- Purpose: keep dust and fingers out of a feed screw and its gears on an indoor robot.
- Datum: the screw's axis is x, with y = z = 0.
- Housing underneath: x = −14 to 64, 44.2 mm wide, flat top at z = 12.2, long top edges rounded 1 mm.
- Its M2.5 threads: in both sides at x = 4.5, 13 and 54.5, z = 3; in the top at x = −0.5 and 11, y = ±8.
- Parts bolted over it have their faces at y = ±23 and z = 13. The one on top carries a wheel and is clamped through the four top holes.
- A gear case's face at z = −6.5 limits the lower edge at the rear; between y = ±13.25 that face is open to the gears, as far back as x = −28. Ahead of x = −2 the underside stays open for a moving plate.
- A separate cap closes the front; its sheet starts at x = 64.
- With the power off, a 2 mm hex key must reach the screw's end from behind, on the axis.
- Eight needed a year.

The neighbours leave 0.8 mm on top and 0.9 mm at each side, so this is a folded cover in 0.8 mm 5052-H32, which bends at a radius of one thickness without cracking. Laser and brake need no tooling for eight pieces.

The blank folds into a top, two sides and a back with a lip, 90.5 × 46 × 19.5 mm overall. The rear corners stay open by about 2 mm, so the folds do not meet and nothing is welded. The front edge stops at x = 63, 1 mm short of the cap's sheet.

All screw holes are 3 mm for M2.5, because folded walls scatter more than drilled ones. As the back stands clear of the gear case, the top lies flat on the housing, so the wheel's screws clamp solid metal and do not dent the sheet. A 4 mm hole in the back lets the key through.

The back has a lip along its lower edge, folded rearward. Without it the gear case stays open behind the cover over 12 × 26.5 mm, where dust and a fingertip reach the gears. The lip is 11.5 mm long, which leaves a slit of 0.5 mm behind it, and 41.8 mm wide, so it overlaps the case on both sides of the opening. Its underside is at z = −6.2, 0.3 mm above the case: with no gap, a fold that comes out 0.2 mm long lifts the top off the housing. Foil tape, 10 mm wide, closes the two open corners, which otherwise lead dust straight to the pinion. It sticks to the cover alone and comes off with it.

From below, a finger can still reach the screw when the slide is run out; there only the drive's force limit of 140 N protects it. That side has to stay open for the moving plate, so whether the limit is enough is for the lead engineer to decide.

The model, in CadQuery:

```python
"""Front screw cover."""

import cadquery as cq

STROKE = 45
OVERTRAVEL = 0.5  # from each working limit to its rubber buffer
TAB_HOLE = 3  # for M2.5 in a folded tab: takes up the scatter of the bend
BOTH = (-1, 1)

THRUST_W = 7
THRUST_AT = -6.5
THRUST_END = THRUST_AT + THRUST_W
BEARING_W = 4
NUT_L = 10
BUFFER_T = 1
NEAR_WALL = THRUST_END + 1.5
NUT_AT = NEAR_WALL + BUFFER_T + OVERTRAVEL + NUT_L / 2
FAR_WALL = 2 * NUT_AT - NEAR_WALL + STROKE
COVER_T = 0.8
BOX_HALF = 23
BOX_START = -16
BOX_END = FAR_WALL + BEARING_W
FRONT_SCREW = 28  # from the link's centre line
FRONT_INNER = 21.5
FRONT_OUTER = 41
RIM, TOP = FRONT_INNER - FRONT_SCREW, FRONT_OUTER - FRONT_SCREW  # of the folded cover
ROW = 3  # the screws in its sides
TIE_SPOTS = (4.5, 13)  # where strap, cradle and side plates are screwed on
CAP_SPOT = 54.5
CARRIER_SPOTS = [(x, s * 8) for x in (-0.5, 11) for s in BOTH]
COVER_RELIEF = 2 * COVER_T + 0.5  # its corners stay open, and are closed with foil tape
COVER_LIP, LIP_GAP = 11.5, 0.3  # the lip along its back covers the gear case's opening, and stands this far off the case
COVER_END = BOX_END - 1
KEY_HOLE = 4  # in the back of a screw's cover: without power, a key in the shaft screw winds the self-locking slide off what it has caught
BEND_IN = COVER_T  # inside radius of the folds
BEND_OUT = BEND_IN + COVER_T


def rounded_block(half, top, radius):
    """A block as long as the cover's sides, with its upper long edges rounded."""
    start = BOX_START + COVER_RELIEF
    return (
        cq.Workplane("YZ", origin=(start, 0, 0))
        .center(0, (RIM + top) / 2)
        .rect(2 * half, top - RIM)
        .extrude(COVER_END - start)
        .edges("|X and >Z")
        .fillet(radius)
    )


# top and sides
sides = rounded_block(BOX_HALF, TOP, BEND_OUT).cut(
    rounded_block(BOX_HALF - COVER_T, TOP - COVER_T, BEND_IN)
)

# lip and back, folded from the top
lip = RIM + LIP_GAP
inner = BOX_START + COVER_T
back = (
    cq.Workplane("XZ")
    .moveTo(BOX_START - COVER_LIP, lip)
    .lineTo(inner - BEND_OUT, lip)
    .tangentArcPoint((inner, lip + BEND_OUT), relative=False)
    .lineTo(inner, TOP - COVER_T - BEND_IN)
    .tangentArcPoint((inner + BEND_IN, TOP - COVER_T), relative=False)
    .lineTo(0, TOP - COVER_T)
    .lineTo(0, TOP)
    .lineTo(BOX_START + BEND_OUT, TOP)
    .tangentArcPoint((BOX_START, TOP - BEND_OUT), relative=False)
    .lineTo(BOX_START, lip + COVER_T + BEND_IN)
    .tangentArcPoint((BOX_START - BEND_IN, lip + COVER_T), relative=False)
    .lineTo(BOX_START - COVER_LIP, lip + COVER_T)
    .close()
    .extrude(BOX_HALF - COVER_RELIEF, both=True)
)

key_hole = cq.Workplane("YZ", origin=(BOX_START, 0, 0)).circle(KEY_HOLE / 2).extrude(COVER_T)
wall_holes = (
    cq.Workplane("XZ")
    .pushPoints([(x, ROW) for x in (*TIE_SPOTS, CAP_SPOT)])
    .circle(TAB_HOLE / 2)
    .extrude(BOX_HALF, both=True)
)
top_holes = (
    cq.Workplane("XY", origin=(0, 0, TOP))
    .pushPoints(CARRIER_SPOTS)
    .circle(TAB_HOLE / 2)
    .extrude(-COVER_T)
)

result = sides.union(back).cut(key_hole).cut(wall_holes).cut(top_holes)
```
